A quadcopter carries its battery and action camera on this plate, held by a 20 mm strap round the middle. Datum: machine centre, x forward, y left, in mm.

- It rests on 6 mm posts with M3 threads at (±35.7, ±10.2), (69.5, ±15.2) and (−86.5, ±11). The battery lies over some of the screws, so no head may stand proud by more than 0.1 mm.
- Two 4.4 mm battery leads rise side by side through it, between x = −68 and −41.
- Propellers sweep circles of 63.5 mm radius round (±72, ±86.5) at the plate's own height.
- Load: 18.5 N downward near the centre at full thrust.
- Low mass matters. Dry outdoor use up to 40 °C.
- 500 a year.

The load is light and the span short, so I save mass: phenolic laminate, about half as dense as aluminium, routed in one setting.

It is 2.5 mm thick because of the flush screws. A 90° seat 6.1 mm wide on a 3.2 mm hole is 1.45 mm deep, which leaves 1.05 mm under the head.

The middle is 28 mm wide and cut into a truss of twelve triangles. Two edge ribs of 4.4 mm and a 2 mm spine remain at the weakest place. There, 18.5 × 71.4 / 4 = 330 N·mm on 10.8 × 2.5² / 6 = 11.3 mm³ gives 29 MPa.

A tapered rear window, 9.8 to 14 mm wide, passes both leads. The nose widens for its posts but stays 2.8 mm outside the propeller circles. It has further windows and slanted slots, and two 2 mm holes lie near the tail.

The part in CadQuery (millimetres):

```python
"""Top plate."""

import math
import cadquery as cq

CORNERS = {"rear right": (-1, -1), "front right": (1, -1), "front left": (1, 1), "rear left": (-1, 1)}
TOP_T = 2.5
M3_CLEAR = 3.2
SINK_D = 6.1  # seat of a DIN 7991 M3 head
NOSE_POST, MID_POST, TAIL_POST = (69.5, 15.2), (35.7, 10.2), (-86.5, 11)
WINDOW_R = 0.8
TOP_HALF = [(-73, 0, 3), (-75, 3.5, 2), (-82, 4, 4), (-94.5, 8, 1), (-89, 14, 6), (-77, 16.5, 2), (-69, 11, 2), (-44, 14.5, 3), (-40, 17, 2), (-32, 17, 2), (-28, 14, 2),
            (29, 14, 2), (32, 16.5, 2), (40, 16.5, 2), (43, 15, 2), (61, 15, 2), (68, 20.7, 3), (76, 17.5, 8), (79, 9, 1.5), (72.5, 6, 6), (69.3, 0, 6)]
LEAD_WINDOW = [(-68, 4.9, 2), (-44, 7, 1.5), (-40.5, 0, 2)]
TRUSS = [[(1.7, 1), (1.7, 10.8), (11.2, 1)], [(6.2, 10.5), (24.2, 10.5), (15.2, 1.7)], [(19.7, 1), (28.5, 9.8), (37.3, 1)]]  # one quarter
NOSE_WINDOWS = [[(57.5, 7.3, 0.8), (61, 2.6, 1.5), (66, 2.4, 2), (68.8, 4, 0.8), (68, 7.3, 0.8), (61.5, 8.4, 3)]]
ARROW_WINDOW = [(41.5, 0, 2), (44.3, 7.5, 0.8), (46.2, 7.5, 0.8)]
GILL_X, GILL_PITCH, GILL_Y, GILL, GILL_ANGLE = 48.3, 6.3, 11.2, (3.8, 1.9), 60
TIE_HOLE, TIE_HOLE_D = (-75.5, 7.5), 2


def pair(x, y):
    return [(x, y), (x, -y)]


def four(x, y):
    return [(sx * x, sy * y) for sx, sy in CORNERS.values()]


def whole(half):
    """A half outline and its mirror image."""
    return half + [(x, -y, r) for x, y, r in reversed(half) if y]


def outline(corners):
    """A closed wire through (x, y, radius) corners, each rounded to its own radius."""
    points, ends = [cq.Vector(x, y) for x, y, _ in corners], []
    for k, (p, (_, _, r)) in enumerate(zip(points, corners)):
        a, b = (points[k - 1] - p).normalized(), (points[(k + 1) % len(points)] - p).normalized()
        half = math.acos(a.dot(b)) / 2
        ends.append((p + a * (r / math.tan(half)), p + (a + b).normalized() * (r / math.sin(half) - r), p + b * (r / math.tan(half))))
    path = cq.Workplane("XY").moveTo(ends[-1][2].x, ends[-1][2].y)
    for start, middle, end in ends:
        path = path.lineTo(start.x, start.y).threePointArc((middle.x, middle.y), (end.x, end.y))
    return path.close()


def both_sides(windows):
    return [outline([(x, side * y, r) for x, y, r in window]) for window in windows for side in (1, -1)]


def truss_windows(aft, forward):
    rows = [[(way * x, y, WINDOW_R) for x, y in window] for way, count in ((-1, aft), (1, forward)) for window in TRUSS[:count]]
    return both_sides(rows)


TALL_POSTS = pair(*NOSE_POST) + pair(*TAIL_POST)
SHORT_POSTS = four(*MID_POST)

plate = outline(whole(TOP_HALF)).extrude(TOP_T)
for window in [*truss_windows(3, 3), *both_sides(NOSE_WINDOWS), outline(whole(LEAD_WINDOW)), outline(whole(ARROW_WINDOW))]:
    plate = plate.cut(window.extrude(TOP_T))
for side in (1, -1):
    gills = (
        cq.Workplane("XY")
        .pushPoints([(GILL_X + k * GILL_PITCH, side * GILL_Y) for k in range(3)])
        .slot2D(*GILL, angle=side * GILL_ANGLE)
        .extrude(TOP_T)
    )
    plate = plate.cut(gills)

result = (
    plate.faces(">Z")
    .workplane(origin=(0, 0, TOP_T))
    .pushPoints(TALL_POSTS + SHORT_POSTS)
    .cskHole(M3_CLEAR, SINK_D, 90)
    .pushPoints(pair(*TIE_HOLE))
    .hole(TIE_HOLE_D)
)
```
